- Half of a ground robot's side wall beside the load bed. One panel must suit all four places.
- Datum: face of the hull's middle post, top of the rail's nuts, inner face of the wall.
- Below: M6 nuts, 16 mm outboard, at 71, 266 and 461 mm along.
- Ends: steel posts with faces at 0 and 533.6 mm. M6 screws pass through them 16 mm outboard, 100 and 300 mm up.
- Top, 396 mm up: a 6 mm staple drops in 16 mm outboard, at 487 mm along in both hands. In the opposite hand the panel's other end meets the middle post, so the staple is then 45 mm from the first end. Its place varies by a few millimetres lengthwise.
- A hook-and-loop strip, 472 x 25 mm, sticks to the inner face 193 mm up.
- Crews lash loads anywhere, with hooks and 25 mm webbing.
- The staple pushes with 780 N lengthwise and 420 N outward.
- Outdoors, in mud; 480 a year.

Lashing anywhere means a wall full of holes, and light sheet suits that. The panel is 5052 aluminium, 2 mm thick, laser-cut and folded outward by 30 mm on all four sides. The flanges stiffen it and keep every screw outside the load space.

Twenty-four holes of 38 mm stand at 82 mm pitch. They pass hooks and webbing, and the 44 mm left between rows takes the 25 mm strip.

The panel is 532 mm long, so 1.6 mm stays free between the posts, to be packed with washers. The lower screws go through 11 x 7 mm slots, which let it slide up against the middle post. The end screws run lengthwise, so sliding doesn't line them up; their 7 mm holes give them 0.5 mm all round.

Staple slots of 12 x 6.6 mm allow lengthwise error but little sideways play. There is one near each end, so that the same panel fits either hand. The staple's resultant of about 880 N on 6 x 2 mm of edge is 73 MPa.

The part in build123d (millimetres):

```python
"""Wall panel. Half of a middle wall, flanged outward all round. Origin: middle of its inner face; +Y is up."""

import math
from build123d import *

DECK_Z = 425
RAIL_H = 30
FRAME_Z = DECK_Z + RAIL_H
RIVET_NUT_HEAD = 4
LID_Z = FRAME_Z + RIVET_NUT_HEAD
WALL_TOP = 855
HOLE_D, HOLE_PITCH = 38, 82
WALL_X, WALL_L, WALL_T, WALL_FLANGE, WALL_ROW, WALL_POST_T = 356, 532, 2, 30, 80, 4
WALL_Y = (WALL_L + WALL_POST_T) / 2
WALL_SLOT = 11
WALL_H = WALL_TOP - LID_Z
WALL_BOLT_X, WALL_BOLT_PITCH, SEAM_ZS = WALL_X + 16, 195, (100, 300)
STAPLE_HOLE = 6.6
STAPLE_Y = 489
STAPLE_SLOT = 12
ALONG = {"X": (0, 90, 0), "Y": (90, 0, 0), "Z": (0, 0, 0)}


def holes(points, d, axis="Z", length=60):
    """Holes, each reaching half its length to both sides of its point."""
    with Locations(*points):
        Cylinder(d / 2, length, rotation=ALONG[axis], mode=Mode.SUBTRACT)


def sheet(plane, outline, t):
    with BuildSketch(plane) as blank:
        Polygon(*outline, align=None)
    extrude(blank.sketch, t, dir=plane.z_dir)


def setback(t, angle=90, r=None):
    """From the outside corner of a fold to the start of its radius; the inside radius is one thickness unless given."""
    return (t + (r or t)) * math.tan(math.radians(abs(angle)) / 2)


def fold(edge, y0, y1, angle, t, r=None):
    """Bends the sheet at the plane 'edge' (x onward, z through the sheet) and gives the plane in which it runs on."""
    centre = edge.origin + edge.z_dir * ((r or t) + t if angle > 0 else -(r or t))
    axis = Axis(centre, edge.y_dir * (-1 if angle > 0 else 1))
    section = Face(Wire.make_polygon([edge.from_local_coords((0, y, z)) for y, z in ((y0, 0), (y1, 0), (y1, t), (y0, t))]))
    revolve(section, axis, abs(angle))
    return Plane(centre + (edge.origin - centre).rotate(axis, abs(angle)), x_dir=edge.x_dir.rotate(axis, abs(angle)), z_dir=edge.z_dir.rotate(axis, abs(angle)))


def edge_at(x, y, way, z=0):
    return Plane((x, y, z), x_dir=(*way, 0), z_dir=(0, 0, 1))


def pan(width, length, height, t, sides=((1, 0), (-1, 0), (0, 1), (0, -1))):
    """A tray with its underside on z = 0, folded up at the sides named, to these outside sizes; its corners are relieved."""
    back, relief = setback(t), t
    x1, x0, y1, y0 = (s * (size / 2 - back * (way in sides)) for s, size, way in ((1, width, (1, 0)), (-1, width, (-1, 0)), (1, length, (0, 1)), (-1, length, (0, -1))))
    sheet(Plane.XY, [(x0, y0), (x1, y0), (x1, y1), (x0, y1)], t)
    for x, y in ((x, y) for x in (x0, x1) for y in (y0, y1) if (math.copysign(1, x), 0) in sides and (0, math.copysign(1, y)) in sides):
        with Locations((x, y)):
            Box(2 * relief, 2 * relief, 2 * t, mode=Mode.SUBTRACT)
    for a, b in sides:
        edge = edge_at({1: x1, -1: x0, 0: 0}[a], {1: y1, -1: y0, 0: 0}[b], (a, b))
        half = (length if a else width) / 2
        left, right = (-b, a) in sides, (b, -a) in sides
        plane = fold(edge, -half + (back + relief) * right, half - (back + relief) * left, 90, t)
        lo, hi = -half + (t + 0.2) * right, half - (t + 0.2) * left
        foot = [(relief, lo), (0, -half + back + relief)] if right else [(0, lo)]
        head = [(0, half - back - relief), (relief, hi)] if left else [(0, hi)]
        sheet(plane, [*foot, *head, (height - back, hi), (height - back, lo)], t)


bolt = WALL_BOLT_X - WALL_X
with BuildPart() as part:
    pan(WALL_L, WALL_H, WALL_FLANGE, WALL_T)
    holes([((i - 2.5) * HOLE_PITCH, WALL_H / 2 - WALL_ROW - j * HOLE_PITCH) for i in range(6) for j in range(4)], HOLE_D)
    holes([(s * WALL_L / 2, z - WALL_H / 2, bolt) for s in (-1, 1) for z in SEAM_ZS], 7, "X", 10)
    with BuildSketch(Plane.XZ.offset(WALL_H / 2)):
        with Locations(*[(k * WALL_BOLT_PITCH, bolt) for k in (-1, 0, 1)]):
            SlotOverall(WALL_SLOT, 7)
    extrude(amount=-WALL_T, mode=Mode.SUBTRACT)
    with BuildSketch(Plane.XZ.offset(-WALL_H / 2)):  # slots take up the staples' lengthwise tolerance
        with Locations(*[(s * (STAPLE_Y - WALL_Y), bolt) for s in (-1, 1)]):
            SlotOverall(STAPLE_SLOT, STAPLE_HOLE)
    extrude(amount=WALL_T, mode=Mode.SUBTRACT)

result = part.part
```
